A robot's elbow housing joins the upper arm to the forearm's roll drive. Datum is the elbow axis: x back, y towards the upper arm, z up, in mm.

- Elbow reducer at y = 55: 120 pilot, six M10 on 82, 8 mm dowel on 99; peak 900 N m. Its motor, at y = −70: 70 pilot, four M5 on 90.
- Roll axis at z = 66. Reducer at x = −89: 115 flange, 90 body 27.5 deep, twelve M4 on 102; tilting moment up to 770 N m. Its shaft's sliding 47 mm bearing sits in the rear face, x = 74.
- A 60 mm motor passes through that face at z = 137.6; a belt cover closes it.
- Valve bracket at z = 184. Stop pin, 20 mm, at x = −44, z = 86.

The upper arm sweeps past at y = 67. The elbow pinion tolerates 0.1 mm of play. Boring heads end at 100 mm. Make 300 a year, for coolant mist.

Two crossing drives in one light body call for a cored casting, and 300 a year suits sand. A356 keeps the weight at the elbow low.

One core runs along the roll axis. The other forms a grease chamber between the elbow motor and its reducer. Every seat is then machined.

The 120 mm recess is too wide for the boring head, so it is milled 0.09 mm over size and 3 mm deep, within what the pinion tolerates. Six M10 at 37 kN hold by friction 6 × 37 × 0.12 × 41 = 1,090 N m, above the 900. The dowel stands in a radial slot.

At the roll reducer the worst M4 sees 4 × 770 / (12 × 0.102 m) = 2.5 kN.

The rear wall is 21 mm thick at the roll axis. Its bearing seat is 47.03 mm, so the outer ring slides and the reducer alone locates the shaft. A 65 mm square window passes the motor. The side facing the upper arm is milled flat at y = 58 over most of its length.

The model, in CadQuery:

```python
"""Elbow housing. J3 is the elbow axis, J4 the roll axis."""

import math
import cadquery as cq

SIDE = "XZ"  # side outlines are drawn in x and z; its normal points to the near side
FAR, AHEAD = ((1, 0, 0), (0, 1, 0)), ((0, 1, 0), (-1, 0, 0))  # x direction and normal of planes that face +y, -x
DRAFT, STOCK = 2, 3  # castings: draft in degrees, machining stock
G18 = 9.728
SLIP = 0.03  # what an h7 spigot is smaller than its H7 bore
WIDE_PLAY = 0.09  # a milled seat that is too wide for the boring head is this much larger; the J3 pinion's backlash takes that up
ZERO_D = 5  # J3 or J4 is at its zero when a pin of this size enters a hole or notch in both of its links


class Holes:
    """Like holes. Each place lies on the face where the screw bears or enters, with z out of the metal."""

    def __init__(self, face, places, d, depth, kind):
        self.face = face
        self.places = places
        self.d = d
        self.depth = depth
        self.kind = kind  # tap, tap through, ream


class Motor:
    """AC servo motor with brake and absolute encoder."""

    def __init__(self, pilot, circle):
        self.pilot = pilot
        self.circle = circle


class Cycloid:
    """Two-stage cycloidal reducer; z runs from the carrier's face away from the motor."""

    def __init__(self, flange, carrier, bolt_circle, bolt, dowel_circle, dowel):
        self.flange = flange
        self.carrier = carrier
        self.bolt_circle = bolt_circle
        self.bolt = bolt
        self.dowel_circle = dowel_circle
        self.dowel = dowel


class Belt:
    """Round-tooth (HTD) belt with its two pulleys."""

    def __init__(self, span):
        self.span = span


def polar(r, angle):
    return r * math.cos(math.radians(angle)), r * math.sin(math.radians(angle))


def ring(circle, count, start=0):
    return [polar(circle / 2, start + 360 * k / count) for k in range(count)]


def grid(x, y):
    return [(x, y), (-x, y), (-x, -y), (x, -y)]


def oblong(w, h, r, x=0, y=0):
    return [(x + a, y + b, r) for a, b in grid(w / 2 - r, h / 2 - r)]


OFFSET = 66
ELBOW_MOTOR = Motor(pilot=70, circle=90)  # 1 kW
PILOT_H = 3
MAIN_GEAR = Cycloid(flange=(30, 52), carrier=144, bolt_circle=100, bolt=12, dowel_circle=120, dowel=10)  # compact series, RV-80N class
ELBOW_GEAR = Cycloid(flange=(26, 45), carrier=120, bolt_circle=82, bolt=10, dowel_circle=99, dowel=8)  # compact series, RV-42N class
BOLT_SPREAD, DOWEL_L = 12.5, 24  # a carrier's bolts hold the drive's peak torque by friction; its pilot centres it, and one dowel clocks it and takes a crash
DOWEL_FLOAT = 1  # a clocking dowel stands in a slot that points at what centres the piece, with this much room each way
CRANKS = 3
RECESS = 3
MAIN_NECK, ELBOW_NECK = 90, 125  # motor flange to carrier face
ROLL_BELT = Belt(span=71.6)
STOP_SEAT = (20, 28)


def carrier_places(gear):
    return [polar(gear.bolt_circle / 2, 60 + 120 * k + side) for k in range(CRANKS) for side in (-BOLT_SPREAD, BOLT_SPREAD)]


def carrier_slot(gear, face):
    """Holds a dowel across its width only."""
    angle, width = 180 / CRANKS, gear.dowel + SLIP
    return (
        cq.Workplane(face)
        .workplane(offset=1)
        .moveTo(*polar(gear.dowel_circle / 2, angle))
        .slot2D(2 * DOWEL_FLOAT + width, width, angle)
        .extrude(-(DOWEL_L / 2 + 1) - 1)
    )


J2_MOTOR_Y = -42
J2_GEAR_Y = J2_MOTOR_Y + MAIN_NECK
ARM_Y = J2_GEAR_Y + MAIN_GEAR.flange[1]
J3_ZERO_R = 93
J3_STOP_R = 97
J3_STOP_ANGLE = 117
ELBOW_GEAR_Y = ARM_Y - ELBOW_GEAR.flange[1]
ELBOW_FAR, ELBOW_NEAR, ELBOW_FRONT, ELBOW_BACK, ELBOW_TOP = ELBOW_GEAR_Y + RECESS, -66, -108, 74, 184
J3_GEAR = cq.Plane((0, ELBOW_GEAR_Y, 0), *FAR)
J3_MOTOR = cq.Plane.named("XZ", (0, ELBOW_GEAR_Y - ELBOW_NECK, 0))
ELBOW_SIDE = [(0, 0, 66), (56, -6, 14), (56, 91, 14), (-66, 91, 14), (-72, 26, 14)]
HOOD = [(-116, 2, 130, -64, 64, 2), (-100, 2, 130, -64, 64, 2), (-86, 2, 140, -64, 64, 2.2), (-70, 2, 164, -64.5, 64.5, 2.9), (-48, 2, 192, -65, 65, 4)]  # x, z from, to, y from, to, fullness
HOOD_END, HOOD_STEP, BACK_WALL, ELBOW_CAST = -53, -85, 13, 65.5  # the far side is cast flush with the hood
TOP_LUGS = [(oblong(15, 40, 4, -60, ELBOW_TOP - 16), 32), (oblong(BACK_WALL + 2, 24, 4, ELBOW_BACK - BACK_WALL / 2 + 1, ELBOW_TOP - 8), 46)]  # carry the valve bracket
CASE_FACE = cq.Plane.named("YZ", (ELBOW_BACK, 0, 0))  # belt case, drawn in y and z
BELT_CASE = [(0, -10, 32), (40, 2, 18), (40, 164, 16), (0, 151, 32), (-40, 164, 16), (-52, 84, 32), (-134, 40, -40), (-98, -14, 16)]
CASE_SCREWS_AT = [(-101, -15), (-3, -32), (47, 0), (48, 90), (-73, 90)]
ROLL_SEAT = -89
ROLL_FLANGE = (115, 9, 102, 12)
ROLL_BODY = (90, 27.5)
ROLL_IN = (50, 33.5, 43, 6)
J4_GEAR = cq.Plane((ROLL_SEAT, 0, OFFSET), *AHEAD)
J4_MOTOR = cq.Plane((ELBOW_BACK, 0, OFFSET + ROLL_BELT.span), (0, -1, 0), (1, 0, 0))
ROLL_WINDOW, ROLL_PLUG_WAY = oblong(65, 65, 5.5), oblong(24, 21, 5.5, 31)
ROLL_SLOTS = grid(38.5, 20)
ROLL_BEARING = (35, 47, 7)
WAVE, ROLL_FLOAT = (39.2, 46.6, 0.6, 2.2), 1  # the J4 shaft's rear bearing slides in its seat, this far off the floor, under a wave washer: bore, outside, strip, height as fitted (3.9 when free)
ROLL_WAY = (40, 22)
CAP_CIRCLE = 57
CAP_SCREWS = 3
ROLL_BEARING_SEAT = WAVE[3] + ROLL_BEARING[2] + ROLL_FLOAT
ELBOW_CARRIER = Holes(J3_GEAR, carrier_places(ELBOW_GEAR), ELBOW_GEAR.bolt, 23.5, "tap")
ELBOW_CORE_Y = 25
ELBOW_FILL = Holes(cq.Plane((0, 0, -ELBOW_SIDE[0][2]), (1, 0, 0), (0, 0, -1)), [(0, 0)], G18, 16, "tap through")  # J3's grease goes in here, past the pinion, and out at the upper arm
ELBOW_ZERO = Holes(cq.Plane((0, ELBOW_FAR, J3_ZERO_R), *FAR), [(0, 0)], ZERO_D, 8, "ream")
ELBOW_MOTOR_TAPS = Holes(J3_MOTOR, ring(ELBOW_MOTOR.circle, 4, 45), 5, 13, "tap")
ELBOW_ROLL = Holes(J4_GEAR, ring(ROLL_FLANGE[2], ROLL_FLANGE[3]), 4, 9, "tap")
ELBOW_SLOTS = Holes(J4_MOTOR, ROLL_SLOTS, 4, BACK_WALL, "tap through")
ROLL_BACK = cq.Plane.named("YZ", (ELBOW_BACK, 0, OFFSET))
ELBOW_CAP = Holes(ROLL_BACK, ring(CAP_CIRCLE, CAP_SCREWS, -90), 4, 11, "tap")
ELBOW_CASE = Holes(CASE_FACE, CASE_SCREWS_AT, 5, BACK_WALL + 4, "tap through")
VALVE_SCREWS = [(-60, -22), (-60, 22), (67.5, -36), (67.5, 36)]
ELBOW_VALVES = Holes(cq.Plane.named("XY", (0, 0, ELBOW_TOP)), VALVE_SCREWS, 5, 9, "tap")
J3_STOP = cq.Plane((polar(J3_STOP_R, J3_STOP_ANGLE)[0], ELBOW_FAR, polar(J3_STOP_R, J3_STOP_ANGLE)[1]), *FAR)
ELBOW_STOP = Holes(J3_STOP, [(0, 0)], *STOP_SEAT, "ream")
TUBE_FLANGE = (ROLL_IN[0], 6, 3)
RING_D = 127
HOOD_NOTCH = cq.Plane((ELBOW_FRONT, RING_D / 2, OFFSET), *AHEAD)
HOOD_NOTCH_L = 8


def outline(work, rounds, inset=0.0):
    """A closed line that runs anticlockwise round circles (x, y, radius), like a belt; a negative radius is a hollow corner."""
    rounds = [(x, y, r - inset) for x, y, r in rounds]
    ways = [math.atan2(b[1] - a[1], b[0] - a[0]) - math.acos((a[2] - b[2]) / math.dist(a[:2], b[:2])) for a, b in zip(rounds, rounds[1:] + rounds[:1])]
    on = lambda c, way: (c[0] + c[2] * math.cos(way), c[1] + c[2] * math.sin(way))
    work = work.moveTo(*on(rounds[0], ways[-1]))
    for k, c in enumerate(rounds):
        come, go = ways[k - 1], ways[k]
        turn = (go - come) % math.tau if c[2] > 0 else -((come - go) % math.tau)
        work = work.threePointArc(on(c, come + turn / 2), on(c, go)).lineTo(*on(rounds[(k + 1) % len(rounds)], go))
    return work.close()


def prism(rounds, low, high, plane):
    return outline(cq.Workplane(plane).workplane(offset=low), rounds).extrude(high - low)


def slab(rounds, low, high, plane):
    """The outline from low to high, with draft from the parting."""
    wires = [outline(cq.Workplane(plane).workplane(offset=z), rounds, abs(z) * math.tan(math.radians(DRAFT))).val() for z in (low, 0, high)]
    return cq.Workplane(obj=cq.Solid.makeLoft(wires, True))


def rod(d, low, high, at):
    return cq.Workplane(at).workplane(offset=low).circle(d / 2).extrude(high - low)


def turned(points, at):
    """A half section (radius, z) turned about z."""
    half = cq.Plane(at.origin, at.xDir, at.yDir * -1)
    return cq.Workplane(half).polyline(points).close().revolve(360, (0, 0, 0), (0, 1, 0))


def bore(d, depth, at, lead=0.5, over=12):
    """A seat below the place, with a lead-in chamfer."""
    return turned([(0, -depth), (d / 2, -depth), (d / 2, -lead), (d / 2 + lead, 0), (d / 2 + lead, over), (0, over)], at)


def drill(piece, *groups):
    """Cuts the holes from the piece."""
    for holes in groups:
        past = 2 * (holes.kind == "tap through")
        piece = piece.cut(
            cq.Workplane(holes.face)
            .workplane(offset=1.5)
            .pushPoints(holes.places)
            .circle(holes.d / 2)
            .extrude(-holes.depth - past - 1.5)
        )
    return piece


def section(x, y0, y1, z0, z1, n):
    """The outline across X at x, widest at z = 0 and with draft from there. n: 2 an ellipse, 3 full, 6 nearly square."""
    y, half, edges = (y0 + y1) / 2, (y1 - y0) / 2, []
    for high in (z1, z0):
        lean = math.tan(math.radians(DRAFT)) * abs(high) * min(n - 2, 1)
        turns = [k * math.pi / 400 for k in range(401)]
        rise = [abs(math.sin(t)) ** (2 / n) if 0 < k < 400 else 0 for k, t in enumerate(turns)]
        fine = [cq.Vector(x, y + (half - lean * r) * math.copysign(abs(math.cos(t)) ** (2 / n), math.cos(t)), high * r) for t, r in zip(turns, rise)]
        run = [0]
        for a, b in zip(fine, fine[1:]):
            run.append(run[-1] + (b - a).Length)
        points = [fine[0]]
        for k in range(1, 12):
            s = run[-1] * k / 12
            i = sum(r <= s for r in run) - 1
            points.append(fine[i] + (fine[i + 1] - fine[i]) * ((s - run[i]) / (run[i + 1] - run[i])))
        points.append(fine[-1])
        ways = [cq.Vector(0, -lean, way * high).normalized() * (run[-1] / 12) for way in (1, -1)]
        edges.append(cq.Edge.makeSpline(points, tangents=ways, parameters=list(range(13)), scale=False))
    return cq.Wire.assembleEdges(edges)


def body(rows, count=20):
    """A smooth solid along X through rows (x, z from, to, -y from, to, fullness), parted at y = 0."""
    steps = [b[0] - a[0] for a, b in zip(rows, rows[1:])]
    rates = [[(v - u) / h for u, v in zip(a, b)] for a, b, h in zip(rows, rows[1:], steps)]
    slopes = [rates[0], *([2 * p * q / (p + q) if p * q > 0 else 0 for p, q in zip(a, b)] for a, b in zip(rates, rates[1:])), rates[-1]]
    side = cq.Plane.named(SIDE).location
    sections = []
    for i in range(count):
        x = rows[0][0] + i * sum(steps) / (count - 1)
        k = min(sum(r[0] <= x for r in rows), len(steps)) - 1
        t, h = (x - rows[k][0]) / steps[k], steps[k]
        row = [(1 + 2 * t) * (1 - t) ** 2 * a + t * (1 - t) ** 2 * h * p + t * t * (3 - 2 * t) * b + t * t * (t - 1) * h * q for a, b, p, q in zip(rows[k], rows[k + 1], slopes[k], slopes[k + 1])]
        sections.append(section(*row).moved(side))
    return cq.Workplane(obj=cq.Solid.makeLoft(sections))


def between(x0, x1, reach=200, slope=DRAFT):
    """All between two planes across X that lean in from the parting y = 0."""
    lean = reach * math.tan(math.radians(slope))
    points = [(x0, 0), (x0 + lean, -reach), (x1 - lean, -reach), (x1, 0), (x1 - lean, reach), (x0 + lean, reach)]
    return cq.Workplane("XY", origin=(0, 0, -400)).polyline(points).close().extrude(800)


def block(x0, x1, y0, y1, z0, z1):
    return cq.Workplane("XY", origin=(x0, y0, z0)).box(x1 - x0, y1 - y0, z1 - z0, centered=False)


def elbow_outside():
    neck = (
        cq.Workplane(SIDE)
        .workplane(offset=-ELBOW_NEAR - 2)
        .circle(108 / 2)
        .extrude(ELBOW_NECK - ELBOW_GEAR_Y + STOCK + ELBOW_NEAR + 2, taper=DRAFT)
    )
    case = prism(BELT_CASE, -20, 20, CASE_FACE).intersect(between(ELBOW_BACK - BACK_WALL - 1, ELBOW_BACK + STOCK + 3, 120, 1.5))
    elbow = (
        body(HOOD, 14)
        .intersect(between(ELBOW_FRONT - STOCK - 2, HOOD_END))
        .union(slab(ELBOW_SIDE, -ELBOW_CAST, -ELBOW_NEAR + 1, SIDE).faces("<Y").edges().fillet(7))
        .union(neck)
        .union(case)
    )
    for lug, half in TOP_LUGS:
        elbow = elbow.union(slab(lug, -half, half, SIDE))
    return elbow


def elbow_rooms():
    """The cores: along J4, and the grease chamber along J3."""
    mouth, case, flange, shaft = ROLL_FLANGE[0] / 2 - 2, ROLL_BODY[0] / 2 - STOCK, TUBE_FLANGE[0] / 2 + STOCK, ROLL_WAY[0] / 2 - STOCK
    roll = (
        prism(oblong(112, 56, 10, -3, 68), -ELBOW_CORE_Y, 56, SIDE)
        .cut(rod(28, -STOP_SEAT[1] - 8, 0, J3_STOP))
        .union(turned([(0, 30), (mouth, 30), (mouth, STOCK), (case, STOCK), (case, -32), (flange, -32), (flange, -46), (shaft, -46), (shaft, -175), (0, -175)], J4_GEAR))
    )
    lift = (
        prism([(-10, -8, 42), (10, -8, 42)], -ELBOW_CORE_Y, 52, SIDE)
        .union(rod(ELBOW_MOTOR.pilot - 2 * STOCK, -ELBOW_NECK - STOCK, -100, J3_GEAR))
        .union(rod(44, -35, RECESS + STOCK, J3_GEAR))
    )
    return roll, lift


elbow = elbow_outside()
for room in elbow_rooms():
    elbow = elbow.cut(room)
elbow = (
    elbow
    .cut(block(-130, ELBOW_FRONT, -90, 90, -50, 200))
    .cut(block(ELBOW_BACK, 100, -130, 90, -70, 200))
    .cut(block(HOOD_STEP, 100, -90, 90, ELBOW_TOP, 210))
    .cut(block(HOOD_STEP, 100, ELBOW_FAR, 90, -90, 200))
    .cut(rod(112, 0, 10, J3_MOTOR))
    .cut(bore(ELBOW_GEAR.carrier + WIDE_PLAY, RECESS, cq.Plane((0, ELBOW_FAR, 0), *FAR)))
    .cut(bore(ELBOW_MOTOR.pilot, PILOT_H + 2, J3_MOTOR))
    .cut(rod(ROLL_FLANGE[0] + 2, 0, 30, J4_GEAR))
    .cut(bore(ROLL_BODY[0], ROLL_BODY[1] + 1.5, J4_GEAR, over=1))
    .cut(rod(ROLL_WAY[0], -ROLL_WAY[1], 0, ROLL_BACK))
    .cut(bore(ROLL_BEARING[1] + SLIP, ROLL_BEARING_SEAT, ROLL_BACK))
    .cut(prism(ROLL_WINDOW, -BACK_WALL - 3, 1, J4_MOTOR))
    .cut(prism(ROLL_PLUG_WAY, -BACK_WALL - 3, 1, J4_MOTOR))
    .cut(rod(ZERO_D, -HOOD_NOTCH_L, 1, HOOD_NOTCH))
    .cut(carrier_slot(ELBOW_GEAR, J3_GEAR))
)
elbow = drill(elbow, ELBOW_CARRIER, ELBOW_MOTOR_TAPS, ELBOW_ROLL, ELBOW_SLOTS, ELBOW_CAP, ELBOW_CASE, ELBOW_VALVES, ELBOW_STOP, ELBOW_ZERO, ELBOW_FILL)

result = elbow
```
